This frame stands across a drone's pod under the rear wing mounting. x is sideways from the middle, z up from the pod's widest level.

At this station the pod is 90.6 mm to each side and 81.5 mm deep, with a 1 mm skin. The wing's mounting feet set a flat top at z = 83. Longerons 4 mm thick and 8 mm deep run along both flanks at z = 0. An aluminium wing beam bolts to the rear face with two M4 screws at x = 34 either side, z = 70; at 3 g it passes about 130 N, up or down. A floor tray joins from the front with two tabs, 24 x 4 mm, at x = 35 either side, z = -48. The pusher's speed controller hangs on the rear face by two M3 screws at x = 0, z = 46 and -2. Cooling air comes through from a duct 60 mm wide between z = -58 and -74. Supply leads pass at x = 36, z = -2, and a signal lead at x = -30, z = 44. 150 a year.

Everything that meets this frame does so in its own plane or square to it, so a flat plate will do. Laser-cut 4 mm plywood is light, bonds to skin and longerons, and puts all the holes true to each other in one cut.

- The outline stands 0.1 mm inside the skin for glue, with notches for the longerons.
- The beam's two holes are 4.5 mm. Each screw carries 65 N on 4 x 4 mm of wood, 4 MPa. They sit 13 mm below the top edge, so the wood above them doesn't shear out.
- Slots of 24.2 x 4.2 mm take the tray's tabs and locate it for bonding.
- The air passes through a 60 x 16 mm window in line with the duct.
- Two windows on each side, 44 x 32 and 56 x 52 mm, save mass and let the leads through. Between them stays a solid middle strip for the controller's two 3.4 mm holes.

The model, in build123d:

```python
"""Rear bulkhead, drawn flat: x is sideways, y is up from the pod's widest level (the brief's z), and z runs aft from the middle of the plate's thickness.

In the pod's rows, y is instead the place along the pod, forward."""

import math
from build123d import *

SUB = Mode.SUBTRACT
GLUE = 0.1  # bond line
WING_Z = 345
PLY = 4
SEAT_Z = -12
ESC_SCREWS = 48
POD_Z = 250
POD_ROWS = ((-272, 32, -15, 47), (-258, 53, -37, 69), (-235, 67, -53, 84), (-200, 78, -66, 95), (-100, 91, -82, 106), (50, 95, -87, 112), (250, 96, -87, 120), (400, 94, -87, 118))
NOSE_TIP_Y, NOSE_TIP_Z = 634, -20
POD_FULL, POD_DRAFT = 0.69, 0.04
POD_SKIN = 1.0
FIREWALL_Y = -200
NOSE_Y = 480
REAR_FRAME_Y = -107
FRAME_TOP = WING_Z + SEAT_Z - POD_Z
LONGERON = 8
FLOOR_Z = -48
TAB = 24
TAB_PITCH = 70
BEAM = 12
BEAM_SCREWS = 68
BEAM_EAR = 7
PUSHER_Z = 15
DUCT_ROWS = ((10, 9), (-20, 14), (-45, 24), (-70, 30))
DUCT_TOP = -58
DUCT_H = 16


def window(x, y, width, height, radius=0, mode=SUB):
    with Locations((x, y)):
        RectangleRounded(width, height, radius, mode=mode) if radius else Rectangle(width, height, mode=mode)


def holes(d, *places):
    with Locations(*places):
        Circle(d / 2, mode=SUB)


def plate(sketch, thickness):
    with BuildPart() as piece:
        extrude(sketch, thickness / 2, dir=(0, 0, 1), both=True)
    return piece.part


def smooth(rows, x):
    """A row at x, on curves that pass through the given rows and don't overshoot them."""
    rates = [[(v - u) / (b[0] - a[0]) for u, v in zip(a, b)] for a, b in zip(rows, rows[1:])]
    slopes = [rates[0], *([2 * p * q / (p + q) if p * q > 0 else 0 for p, q in zip(a, b)] for a, b in zip(rates, rates[1:])), [0] * len(rows[0])]
    k = min(max(sum(row[0] <= x for row in rows) - 1, 0), len(rows) - 2)
    h = rows[k + 1][0] - rows[k][0]
    t = (x - rows[k][0]) / h
    return [(1 + 2 * t) * (1 - t) ** 2 * a + t * (1 - t) ** 2 * h * p + t * t * (3 - 2 * t) * b + t * t * (t - 1) * h * q for a, b, p, q in zip(rows[k], rows[k + 1], slopes[k], slopes[k + 1])][1:]


def face_of(*runs):
    """A face bounded by runs of points: two make a line, four a cubic."""
    return Face(Wire([Edge.make_line(*run) if len(run) == 2 else Edge.make_bezier(*map(Vector, run)) for run in runs]))


def pod_row(y, inset=0):
    """Half width, bottom, top and widest level of the pod at y."""
    y0, half, bottom, top = POD_ROWS[-1]
    if y > y0:
        round_off = math.sqrt(max(1 - ((y - y0) / (NOSE_TIP_Y - inset - y0)) ** 2, 0))
        droop = NOSE_TIP_Z * (max(y - NOSE_Y - 10, 0) / (NOSE_TIP_Y - inset - NOSE_Y - 10)) ** 2
        return (half - inset) * round_off, NOSE_TIP_Z + (bottom + inset - NOSE_TIP_Z) * round_off, NOSE_TIP_Z + (top - inset - NOSE_TIP_Z) * round_off**1.1, droop
    here, ahead = smooth(POD_ROWS, y), smooth(POD_ROWS, y + 0.1)
    rise = PUSHER_Z * (max(FIREWALL_Y - 10 - y, 0) / (FIREWALL_Y - 10 - POD_ROWS[0][0])) ** 2
    return (*(a - way * inset * math.hypot(1, (b - a) / 0.1) for a, b, way in zip(here, ahead, (1, -1, 1))), rise)


def quarter(half, end, mid):
    high = (end - mid) * POD_FULL
    return [(half, mid), (half - POD_DRAFT * min(abs(high), half), mid + high), (half * POD_FULL, end), (0, end)]


def pod_section(row, half=0, skirt=0):
    """The pod's outline, sideways and up. half: 1 or -1 gives only the upper or lower half, which a skirt carries on past the widest level."""
    width, bottom, top, mid = row
    arch = lambda end: [quarter(width, end, mid), [(-x, z) for x, z in quarter(width, end, mid)[::-1]]]
    if not half:
        return face_of(*arch(top), *[run[::-1] for run in arch(bottom)[::-1]])
    rim = [(-width, mid), *([(-width - skirt / 10, -half * skirt), (width + skirt / 10, -half * skirt)] if skirt else []), (width, mid)]
    return face_of(*arch(top if half > 0 else bottom), *zip(rim, rim[1:]))


def frame_outline(y, thickness):
    """A bulkhead's outline, with its notches for the longerons."""
    rows = [pod_row(y + side * thickness / 2, POD_SKIN + GLUE) for side in (-1, 1)]
    width = min(row[0] for row in rows)
    with BuildSketch() as outline:
        add(pod_section((width, max(row[1] for row in rows), min(row[2] for row in rows), 0)))
        for side in (-1, 1):
            window(side * width, 0, 2 * (LONGERON + 0.3), PLY + 2 * GLUE)
    return outline.sketch


BEAM_Z = FRAME_TOP - BEAM / 2


def tab_slots(z):
    for side in (-1, 1):
        window(side * TAB_PITCH / 2, z, TAB + 2 * GLUE, PLY + 2 * GLUE)


def both_sides(places):
    return [(side * x, z) for x, z in places for side in (-1, 1)]


def wing_frame(y):
    """A bulkhead under a wing beam, slotted for the trays."""
    with BuildSketch() as frame:
        add(frame_outline(y, PLY))
        window(0, FRAME_TOP + 25, 200, 50)
        holes(4.5, *both_sides([(BEAM_SCREWS / 2, BEAM_Z - BEAM_EAR)]))
        tab_slots(FLOOR_Z)
        for side in (-1, 1):
            window(side * 44, 42, 44, 32, 8)
            window(side * 46, -8, 56, 52, 8)
    return frame.sketch


PUSHER_ESC_Z = 22

with BuildSketch() as frame:
    add(wing_frame(REAR_FRAME_Y))
    window(0, DUCT_TOP - DUCT_H / 2, 2 * DUCT_ROWS[-1][1], DUCT_H, 4)
    holes(3.4, *[(0, PUSHER_ESC_Z + end * ESC_SCREWS / 2) for end in (-1, 1)])

result = plate(frame.sketch, PLY)
```
